Datum: the motor's flange face, with depths measured along its shaft.
- Takes a servo motor's torque deep into a reducer: 55 N m peak, up to 4,000 rpm, both directions, in oil.
- Motor shaft: 32 mm in diameter, 50 long, with a 10 mm key and an M8 thread in its end.
- It drives three spur gears of module 1.5 with 57 teeth, 20° pressure angle, 56.25 mm off the axis. Their teeth lie 153 to 169 mm deep.
- The way in is a 60 mm bore down to 43 mm, then one of 56 mm.
- Pinion and motor are pushed in and pulled out as one.
- Quantity: 2,400 a year.

The centre distance and the mating gears give 18 teeth, with a tip diameter of 30 mm that passes easily through the 56 mm bore. The teeth run from 151 to 171, 2 mm past the gears at each end, so a small error in depth costs no contact.

At the peak, 55 N m on a 13.5 mm pitch radius is 4.1 kN, shared by three gears. That bends each tooth with about 170 MPa. The teeth are hobbed in 16MnCr5 and case-hardened for wear.

The hub is 50 mm in diameter, 3 mm clear of the bore. It is bored for the shaft and keyed, and the bore is ground after hardening to bring it back true to the shaft. The keyway ends 46 mm deep, 4 mm short of the bore's floor. In solid metal there, the slotting tool couldn't run out, nor could the grinding wheel at the floor, so the bore has a relief groove 41 mm in diameter, from 46 to 50 mm deep. It clears the keyway's corners and leaves 4.5 mm of wall in the hub.

From the hub a 22.5 mm neck reaches the teeth. It is thinner than their 23.25 mm root, so the hob runs out freely. A 9 mm hole lets one long M8 screw pull the pinion onto the shaft. At that section the peak torsion is 25 MPa.

The model, in CadQuery:

```python
"""Shoulder pinion."""

import math
import cadquery as cq

LEAD_IN = 1
CLEARANCE = {3: 3.4, 4: 4.5, 5: 5.5, 6: 6.6, 8: 9, 10: 11, 12: 13.5, 16: 17.5, 24: 25}
BACKLASH = 0.1
RELIEF_D = 41  # of the groove at the bore's floor; it clears the keyway's corners

# The motor's flange face lies on z = 0 and its shaft points to -z.
shaft, shaft_length, shaft_screw, key = 32, 50, 8, 10

module, teeth = 1.5, 18
hub, neck = 50, 22.5
start, hub_end, teeth_start, end = 8, 58, 151, 171
keyway_to = shaft / 2 + 3.3
keyway_end = shaft_length - 4


def polar(radius, angle):
    return (radius * math.cos(math.radians(angle)), radius * math.sin(math.radians(angle)))


def gear_outline(plane, module, teeth):
    """Involute spur teeth of 20 degrees, one centred on +x."""
    pitch, angle = module * teeth / 2, math.radians(20)
    base, root, tip = pitch * math.cos(angle), pitch - 1.25 * module, pitch + module

    def flank(radius, tooth, way):
        roll = math.acos(min(base / radius, 1))
        half = (math.pi * module / 2 - BACKLASH) / (2 * pitch) + math.tan(angle) - angle - math.tan(roll) + roll
        return polar(radius, 360 * tooth / teeth + way * math.degrees(half))

    middle = (base + tip) / 2
    wire = plane.moveTo(*flank(root, 0, -1))
    for k in range(teeth):
        if k > 0:
            wire = wire.lineTo(*flank(root, k, -1))
        wire = (
            wire.lineTo(*flank(base, k, -1))
            .threePointArc(flank(middle, k, -1), flank(tip, k, -1))
            .lineTo(*flank(tip, k, 1))
            .threePointArc(flank(middle, k, 1), flank(base, k, 1))
            .lineTo(*flank(root, k, 1))
        )
    return wire.close()


gear = gear_outline(cq.Workplane("XY", origin=(0, 0, -end)), module, teeth).extrude(end - teeth_start)

# slotting tool and grinding wheel run out here
relief = cq.Workplane("XY", origin=(0, 0, -shaft_length)).circle(RELIEF_D / 2).extrude(shaft_length - keyway_end)

keyway = cq.Workplane("XY", origin=(0, 0, -keyway_end)).box(keyway_to, key, keyway_end, centered=(False, True, False))

result = (
    cq.Workplane("XY", origin=(0, 0, -hub_end))
    .circle(hub / 2)
    .extrude(hub_end - start)
    .faces("<Z")
    .workplane()
    .circle(neck / 2)
    .extrude(teeth_start - hub_end)
    .union(gear)
    .faces(">Z")
    .workplane(origin=(0, 0, -start))
    .cboreHole(CLEARANCE[shaft_screw], shaft, shaft_length - start)
    .faces(">Z")
    .edges(cq.selectors.RadiusNthSelector(0))
    .chamfer(LEAD_IN)
    .cut(relief)
    .cut(keyway)
)
```
